Twelve ultrasonic sensors look out through the shells of a lobby robot. Each needs a neat surround that holds it, so we use 60 a year.

The shell is 3 mm thick and gently curved. For each sensor it has an upright slot, 57.5 mm high and 23.5 mm wide, with round ends. The slots are cut straight in from the robot's front, back or side, so where the shell slants they measure up to 59 x 25 mm on its face. Take as datum the point on the outer face that lies square in front of the slot's centre halfway through the wall.

The sensor is a 16 mm cylinder, 12 mm long, with a 20 x 24 mm circuit board behind it. Its axis is square to the shell, 17 mm above the datum. It goes in from behind, and nothing may shade its beam.

The surround must hide the slot's cut edge, follow the slight curve without gaps, and stand out no more than 4 mm. Visitors will touch it. It carries only the sensor's 5 g.

The surround is an oval cup with a thin flange, printed in PA12 powder, then filled and painted. Sixty a year don't call for a mould.

The cup is 56 x 22 mm, which leaves 0.75 mm all round in a slot that is square to the shell, and at least 0.65 mm in a slanting one. Its flange measures 63 x 29 mm and covers the cut edge by about 2.7 mm, or 1.1 mm at the worst place, a slot's round end where the shell slants both ways. It is 1.3 mm thick with a 0.5 mm chamfer. Under it goes a ring of 1 mm foam tape, which holds the part and takes up the shell's curve. Together they stand out at most 2.3 mm.

Inside, the recess widens from 17 mm at its floor to 24 mm at the mouth, so its walls lean away from the beam. The floor is 7 mm behind the flange's back and 4 mm thick. A 16.2 mm hole through it, 17 mm above centre, guides the sensor and leaves 0.1 mm all round for glue.

The part in build123d (millimetres):

```python
"""Sonar bezel. The origin is the middle of the flange's back, the tape's thickness in front of the datum; y points up, z outward."""

from build123d import *

BOND = 0.1  # glue line
BEZEL_W, BEZEL_L, BEZEL_FLANGE, BEZEL_DEPTH = 22, 56, 3.5, 11
SONAR_D, SONAR_UP, SONAR_FACE = 16, 17, -7.5


def drilled(plane, points, d, depth):
    """Plain bores that go in from a plane, against its normal."""
    return [plane.location * Pos(*p, -depth) * Solid.make_cylinder(d / 2, depth) for p in points]


with BuildPart() as bezel:
    with BuildSketch():
        SlotOverall(BEZEL_L + 2 * BEZEL_FLANGE, BEZEL_W + 2 * BEZEL_FLANGE, rotation=90)
    extrude(amount=1.3)
    chamfer(bezel.edges().group_by(Axis.Z)[-1], 0.5)
    with BuildSketch():
        SlotOverall(BEZEL_L, BEZEL_W, rotation=90)
    extrude(amount=-BEZEL_DEPTH)
    chamfer(bezel.edges().group_by(Axis.Z)[0], 0.5)
    for z, less in ((1.3, -2), (0, 2.4), (SONAR_FACE + 0.5, 5)):
        with BuildSketch(Plane.XY.offset(z)):
            SlotOverall(BEZEL_L - less, BEZEL_W - less, rotation=90)
    loft(ruled=True, mode=Mode.SUBTRACT)
    add(drilled(Plane.XY, [(0, SONAR_UP)], SONAR_D + 2 * BOND, BEZEL_DEPTH), mode=Mode.SUBTRACT)

result = bezel.part
```
